Where the air hose meets a robot sander, one piece has to do two jobs: connect the hose and clamp the rear leg of the tool's bracket.

Datum is the leg's outer face; the hole in the leg is 24.5 mm. Through it comes a steel spigot with an M24 × 1 male thread that ends 9 mm out. Its nose, 19.9 mm across, goes on to 17 mm and carries a 17.5 × 1.5 O-ring at 14.5 mm, in a groove 17.6 mm in diameter. Air leaves your part through the spigot.

The customer's hose has a 3/8 NPT male nipple, fitted with sealant. Pressure is 6.2 bar. You have up to 80 mm behind the leg. The piece hangs on the robot's wrist, so grams count, and it is taken off for motor service. We make 500 a year.

I treat it as a cap nut with a hose port in its end, turned from 36 mm 6061-T6 bar. Aluminium keeps the wrist light, and the air only pushes it off with 0.62 × 314 = 195 N.

The front end overlaps the 24.5 mm hole by about 5 mm all round, enough to grip the leg. Behind the M24 × 1 thread a short cone leads the O-ring into a 20 mm bore, where its cord is squeezed by a fifth. The bore goes 2 mm deeper than the spigot, so the nut tightens on the leg and not on the nose.

The port is the straight 3/8-18 form for taper nipples, 14 mm long. It can be chased on the lathe like any other thread, and the sealant makes it tight.

The whole piece is 44 mm long. Two flats, 32 mm apart over the last 16 mm, hold it while the hose nipple is tightened.

CAD program (CadQuery, mm):

```python
"""Inlet. It lies along Z: the leg's outer face is at z = 179, and the hose port opens at z = 223."""

from math import radians, tan
import cadquery as cq

PORT_THREAD, PORT_MINOR, PORT_FLAT = (17, 25.4 / 18), 14.9, 0.1
INLET_THREAD = (24, 1)
RELIEF = 1.7  # length of a fine thread's run-out groove
COVER_END_S = 176
SPIGOT_THREAD_S = 188
SPIGOT_END_S = 196
SPIGOT_NOSE_D = 20
INLET_D, INLET_FLATS, INLET_FLATS_L, INLET_END_S = 36, 32, 16, 223
INLET_CHAMFER = 0.8
PORT_L, PORT_RELIEF, PORT_CLEAR_D = 14, 3, 17.4
SHEET = 3

INLET_S = COVER_END_S + SHEET
INLET_THREAD_S, INLET_FLOOR_S = SPIGOT_THREAD_S + 0.5, SPIGOT_END_S + 2
INLET_RELIEF_S = INLET_THREAD_S + RELIEF
PORT_S, PORT_MOUTH_S = INLET_END_S - PORT_L, INLET_END_S - (PORT_CLEAR_D - PORT_MINOR) / 2
INLET_OUTSIDE = [
    (INLET_D / 2 - INLET_CHAMFER, INLET_S),
    (INLET_D / 2, INLET_S + INLET_CHAMFER),
    (INLET_D / 2, INLET_END_S - INLET_CHAMFER),
    (INLET_D / 2 - INLET_CHAMFER, INLET_END_S),
]
INLET_INSIDE = [
    (INLET_THREAD[0] / 2, INLET_S),
    (INLET_THREAD[0] / 2, INLET_THREAD_S),
    (INLET_THREAD[0] / 2 + 0.2, INLET_THREAD_S),
    (INLET_THREAD[0] / 2 + 0.2, INLET_RELIEF_S),
    ((SPIGOT_NOSE_D + 1) / 2, INLET_RELIEF_S),
    (SPIGOT_NOSE_D / 2, INLET_RELIEF_S + 1.4),
    (SPIGOT_NOSE_D / 2, INLET_FLOOR_S),
    (PORT_MINOR / 2, INLET_FLOOR_S),
    (PORT_MINOR / 2, PORT_S - PORT_RELIEF),
    (PORT_CLEAR_D / 2, PORT_S - PORT_RELIEF),
    (PORT_CLEAR_D / 2, PORT_S),
    (PORT_MINOR / 2, PORT_S),
    (PORT_MINOR / 2, PORT_MOUTH_S),
    (PORT_CLEAR_D / 2, INLET_END_S),
]


def port_groove():
    """One turn of the port's 60 degree thread."""
    (major, pitch), depth = PORT_THREAD, (PORT_THREAD[0] - PORT_MINOR) / 2 + 0.05
    tip = PORT_FLAT / 2
    root = tip + depth * tan(radians(30))
    turn = cq.Wire.makeHelix(pitch, pitch, major / 2)
    return (
        cq.Workplane("XZ")
        .polyline([(major / 2 - depth, -root), (major / 2, -tip), (major / 2, tip), (major / 2 - depth, root)])
        .close()
        .sweep(turn, isFrenet=True)
    )


groove, pitch = port_groove(), PORT_THREAD[1]
thread = groove.newObject(
    [groove.val().moved(cq.Location((0, 0, INLET_END_S - k * pitch))) for k in range(round(PORT_L / pitch) + 2)]
)

# What milling takes away to leave the two flats
flats = (
    cq.Workplane("XY", origin=(0, 0, INLET_END_S - INLET_FLATS_L))
    .pushPoints([(INLET_FLATS * 5 / 8, 0), (-INLET_FLATS * 5 / 8, 0)])
    .rect(INLET_FLATS / 4, INLET_FLATS * 0.7)
    .extrude(INLET_FLATS_L)
)

result = (
    cq.Workplane("XZ")
    .polyline(INLET_OUTSIDE + INLET_INSIDE[::-1])
    .close()
    .revolve(360, (0, 0, 0), (0, 1, 0))
    .cut(thread)
    .cut(flats)
)
```
